- **Job:** a front-to-rear frame member beside the drum bay of a solvent cabinet. One lies at deck level, one under the roof.
- **Ends:** it butts between two flat vertical faces 698.5 mm apart. They belong to 50 × 50 mm frame members, to which it is joined.
- **Levels, from the floor:** the deck member's top is at 312 mm; the roof member's top is at 2,100 mm and its underside at 2,050.
- **Side:** a wall liner stands between the two. Its 20 mm flanges rest on the lower member and against the underside of the upper one.
- **Load:** a fitter kneeling on the roof, 1,000 N at mid-length.
- **Surroundings:** solvent vapour, occasional splashes, wiping down.
- **Quantity:** 120 a year.

A fitter's weight at mid-span gives 1,000 × 698.5 / 4 = 175 N m. The member also has to offer flat faces to a liner above or below and to the frame at both ends.

Square tube does both. I take 50 × 50 × 2 in stainless 304, which matches its neighbours face for face and puts the top and underside at the required levels. Its section modulus is 5,740 mm³, so the stress is 30 MPa, far below yield.

The rail is sawn square to 698.5 mm and has no holes. Both ends close against flat members and can be welded all round, which keeps solvent out of the bore. After welding it is passivated with the frame, against the vapour. Upper and lower positions take the same piece.

CAD program (FreeCAD, mm):

```python
"""Bay rail."""

import FreeCAD as App
import Part
from FreeCAD import Vector

TUBE, TUBE_WALL, TUBE_CORNER = 50, 2, 3
SKIN = 1.5
PARTITION = 750
INSIDE = SKIN + TUBE  # from the cabinet's front to the rear face of the front member, which stands behind a 1.5 mm sheet


def rounded_bar(width, length, corner):
    """Square bar along y about its middle, with rounded long edges."""
    bar = Part.makeBox(width, length, width, Vector(-width / 2, -length / 2, -width / 2))
    long_edges = [e for e in bar.Edges if e.BoundBox.YLength > length / 2]
    return bar.makeFillet(corner, long_edges)


def member(length):
    """Square tube about its middle."""
    outer = rounded_bar(TUBE, length, TUBE_CORNER)
    inner = rounded_bar(TUBE - 2 * TUBE_WALL, length, TUBE_CORNER - TUBE_WALL)
    return outer.cut(inner)


result = member(PARTITION - INSIDE)
Part.show(result)
```
